A lamp drawer needs a stiff face that closes its opening light-tight and carries a plastic front. Heights are from the drawer tray's underside, widths about its centre.

The tray's front is 365.8 mm wide and 74.8 high. The opening is 392 wide, from 12 below to 111 above, ringed by foam 9 mm wide. The face squeezes it from 10 to 7 mm, at 2 kPa.

The plastic front hides this part. Its outside is 464 wide at its foot, 26 below; 515 wide at 117 up; and 384 wide at its top, 134 up. Its walls are 3 mm, with 2° of draft. It has four blocks for 3.5 mm screws, 110 either side at 123.7 up and 229.8 either side at 19.8 up.

An M3 bolt, 216.5 right and 88 up, works the UV safety switch and must be adjustable. A hand pulls the front with up to 40 N. We build 1,500 a year.

The part has to reach past the foam on every side yet stay inside the plastic front. A flat plate with the front's own outline, 4 mm smaller all round, does both. The front's walls lean in 0.3 mm by the plate's depth, which leaves 4 - 3 - 0.3 = 0.7 mm to them, and the plate still passes the foam by 1 mm at the bottom and 10 mm at the top.

It is laser cut from 1.21 mm DC01, spot welded to the tray and powder coated black. No flanges are needed. The foam presses farthest from the tray along its top strip, with 410 x 9 x 0.002 = 7.4 N about 41 mm above the tray's rim. That bends the sheet by 7.4 x 41³/(3 x 210,000 x 60) = 0.01 mm, nothing beside a 3 mm squeeze. The hand's 40 N bends it more. If the two upper screws take it all, each pulls with 20 N, 49 mm above the rim. With 100 mm of sheet behind each, that gives 20 x 49³/(3 x 210,000 x 15) = 0.25 mm and 40 MPa, where DC01 yields from about 140 MPa.

Four 4 mm holes take the screws into the front's blocks. A 4.2 mm hole holds a pressed-in M3 nut, in which the switch bolt can be set and then locked.

CAD program (build123d, mm):

```python
"""Drawer plate, drawn in its place in the product: x runs across from the drawer's middle and z up, with the tray's underside at z = 132. The plate's rear face, on the tray's front, is at y = -7."""

import math
from build123d import *

CUT = Mode.SUBTRACT
CORNER = 12
SHUT = 2  # gap round door and drawer
DOOR_LOW = 268
DRAWER_LOW = 106
(DOOR_HALF, DOOR_WAIST, DOOR_R), (SPINE_HALF, SPINE_WAIST, SPINE_R) = (196, 380, 950), (79, 390, 3500)  # bowed edges: half width, where, radius
DRAWER_HIGH = DOOR_LOW - SHUT
FLANK = (222, 50), (290, 430)  # the lower side wall
T = 1.21
GAP = 7


def door_x(z):
    return DOOR_HALF - DOOR_R + math.sqrt(DOOR_R**2 - (z - DOOR_WAIST) ** 2)


def flank_x(z, line=FLANK):
    (x0, z0), (x1, z1) = line
    return x0 + (x1 - x0) * (z - z0) / (z1 - z0)


def hand(points, side):
    return [(side * p[0], *p[1:]) for p in points]


def both(half):
    return half + hand(half, -1)[::-1]


def outline(points, grow=0):
    """A face through corners (x, y, radius); a point without a radius is the middle of an arc."""
    if sum(p[0] * q[1] - p[1] * q[0] for p, q in zip(points, points[1:] + points[:1])) < 0:
        points = points[:1] + points[:0:-1]
    ring = points + points[:1]
    wire = Wire([Edge.make_line(p[:2], q[:2]) if len(q) == 3 else Edge.make_three_point_arc(p[:2], q, ring[k + 2][:2])
                 for k, (p, q) in enumerate(zip(ring, ring[1:])) if len(p) == 3])
    face = Face(wire.offset_2d(grow, Kind.INTERSECTION) if grow else wire)
    for x, y, r in (p for p in points if len(p) == 3 and p[2]):
        face = face.fillet_2d(r + grow, [face.vertices().sort_by_distance((x, y, 0))[0]])
    return face


def slab(points, z0, z1, plane=Plane.XY, grow=0):
    return Solid.extrude(plane.offset(z0) * outline(points, grow), plane.z_dir * (z1 - z0))


def holes(places, d, long=16):
    return [p * Solid.make_cylinder(d / 2, long, Plane.XY.offset(-long / 2)) for p in places]


DRAWER_OUTLINE = both([(flank_x(DRAWER_LOW), DRAWER_LOW, CORNER), (flank_x(249), 249, CORNER), (door_x(DRAWER_HIGH) + 3, DRAWER_HIGH, 40)])


def sheet(parts, *cuts):
    """One blank: its panels and flanges, less the openings and holes."""
    with BuildPart() as part:
        add(parts)
        for cut in cuts:
            add(cut, mode=CUT)
    return part.part


def clear(*names, d=4.5):
    return holes([p for name in names for p in PLACES[name]], d, 14)


def seats(host):
    """The holes of what is pressed into a piece."""
    return [hole for name, (where, d) in PRESSED_IN.items() if where == host for hole in holes(PLACES[name], d, 8)]


P = PLACES = {name: [Pos()] for name in ("Plinth", "Socket panel", "Deck", "Front plate", "Right wall", "Left wall", "Roof", "Back plate", "Slider guide", "Mast", "Camera arm",
                                         "Camera channel", "Door plate", "Tray", "Drawer plate", "Cover", "Reflector", "UV glass", "Glass frame", "Glass pad", "Glass joint",
                                         "Sill rail", "Jamb plate", "Stay", "Stay bracket", "Front bead", "Rear bead", "Floor bead")}
PRESSED_IN = {  # the piece that each is pressed into, and its hole
    "Foot nut": ("Plinth", 8.7), "Plinth nut": ("Plinth", 5.4), "Earth stud": ("Plinth", 4), "Board standoff": ("Socket panel", 4.2), "Inlet nut": ("Socket panel", 4.2),
    "Shelf nut": ("Socket panel", 5.4), "Shelf mount": ("Socket panel", 5.4), "Panel stud": ("Socket panel", 4), "Clip standoff": ("Deck", 7.1), "Deck stud": ("Deck", 4),
    "Front nut": ("Front plate", 5.4), "Wall nut": ("Wall", 5.4), "Switch standoff": ("Right wall", 4.2), "Wall mount": ("Right wall", 5.4), "Roof nut": ("Roof", 5.4),
    "Back nut": ("Back plate", 5.4), "Back mount": ("Back plate", 5.4), "Mast nut": ("Mast", 5.4), "Knob nut": ("Camera arm", 8.7), "Guide stud": ("Camera arm", 6),
    "Door nut": ("Door plate", 4.2), "Stay stud": ("Stay", 4), "Drawer nut": ("Drawer plate", 4.2),
    "Tray nut": ("Tray", 5.4), "Cut-out nut": ("Tray", 4.2), "Tray mount": ("Tray", 5.4), "Reflector standoff": ("Tray", 7.1), "Tray stud": ("Tray", 4)}

result = sheet(slab(DRAWER_OUTLINE, GAP, GAP + T, Plane.XZ, -4), clear('Drawer screw', d=4), seats('Drawer plate'))
```
